A drone's six arm tubes are each held at the root between two hub plates. This part is the lower half of that clamp. Datum: the tube's axis, x outward from the clamp bolts' centre.

- Tube: 25 mm outside, inner end at x = -30. A 3.1 mm hole in its underside at x = -22 takes a 3 × 8 mm dowel, which sets its position and roll.
- Lower plate: its top face lies 17 mm under the axis and its rim at x = 32.
- M3 screws on a 46 × 33 mm pattern enter from above (9.5 mm deep) and from below (up to 6 mm).
- The upper half ends 0.5 mm above the axis.
- A 25 × 1.2 mm battery strap crosses between plate and clamp at x = 0.
- Electronics leave 30 mm each side of the axis at the inner end.
- Load: 74 N upward on the tube at x = 577. On two of the six, a hard landing also pulls one lower screw with 1.6 kN.
- 900 a year.

The arm's moment is about 43 N m. Spread along the grip, it presses the tube into this half near the inner end with about 0.9 kN. Length matters more than bulk, so the 60 mm body gets a half-round nose that runs 10 mm further out, past the plate's rim.

The half is milled from 6061-T6. Full width, 43 mm, is needed only at the bolts, so two 14 mm pillars stand there and the waist between them is 31 mm. The bolt holes are tapped right through the 16.5 mm height, so one thread serves the screws from both sides. At 1.6 kN, 6 mm of it sees about 40 MPa in shear.

The top face stops 0.5 mm under the axis, so the bolts squeeze the tube and not the halves. A channel 28 mm wide and 1.5 mm deep lets the strap pass, with 3 mm left under the tube. The dowel is pressed into a 2.98 mm hole.

The part in CadQuery (millimetres):

```python
"""Lower clamp."""

import cadquery as cq

TUBE_D = 25
PLATE_GAP = 34
CLAMP_LENGTH, CLAMP_WAIST, CLAMP_SPLIT = 60, 31, 1
CLAMP_BOLTS, CLAMP_PILLAR, CLAMP_CORNER, CLAMP_BLEND, PILLAR_EDGE = (46, 33), (14, 43), 4.5, 3.2, 2.5
NOSE_LENGTH, NOSE_D = 10, 31
STRAP_WAY = (28, 1.5)
DOWEL, DOWEL_X, DOWEL_PRESS = (3, 8), -22, 0.02  # stands in the cradle, and sets the tube's place along x and its roll
UP = (True, True, False)


def corners(x, y):
    return [(i * x / 2, j * y / 2) for i in (-1, 1) for j in (-1, 1)]


def clamp_half(hole_d):
    """Half of a root clamp: the tube's axis is x, and the plate lies under it."""
    base = cq.Workplane("XY", origin=(0, 0, -PLATE_GAP / 2))
    pillars = base.rarray(CLAMP_BOLTS[0], 1, 2, 1).rect(*CLAMP_PILLAR).extrude(PLATE_GAP / 2)
    half = base.rect(CLAMP_LENGTH, CLAMP_WAIST).extrude(PLATE_GAP / 2).union(pillars)

    def upright(outer_x, outer_y):
        return lambda e: (
            (abs(e.Center().x) > CLAMP_BOLTS[0] / 2) == outer_x
            and (abs(e.Center().y) > CLAMP_PILLAR[1] / 2 - 0.1) == outer_y
        )

    half = half.edges("|Z").filter(upright(False, False)).fillet(CLAMP_BLEND)
    half = half.edges("|Z").filter(upright(True, True)).fillet(CLAMP_CORNER)
    half = half.edges("|Z").filter(upright(False, True)).fillet(PILLAR_EDGE)

    nose = cq.Workplane("YZ", origin=(CLAMP_LENGTH / 2, 0, 0)).circle(NOSE_D / 2).extrude(NOSE_LENGTH)
    above = (
        cq.Workplane("XY", origin=(0, 0, -CLAMP_SPLIT / 2))
        .rect(4 * CLAMP_LENGTH, 4 * CLAMP_LENGTH)
        .extrude(PLATE_GAP)
    )
    tube = cq.Workplane("YZ").circle(TUBE_D / 2).extrude(CLAMP_LENGTH, both=True)
    strap = base.box(STRAP_WAY[0], CLAMP_PILLAR[1], STRAP_WAY[1], centered=UP)
    return (
        half.union(nose)
        .cut(above)
        .cut(tube)
        .cut(strap)
        .copyWorkplane(cq.Workplane("XY"))
        .pushPoints(corners(*CLAMP_BOLTS))
        .hole(hole_d)
    )


result = (
    clamp_half(3)  # tapped M3
    .copyWorkplane(cq.Workplane("XY"))
    .pushPoints([(DOWEL_X, 0)])
    .hole(DOWEL[0] - DOWEL_PRESS)
)
```
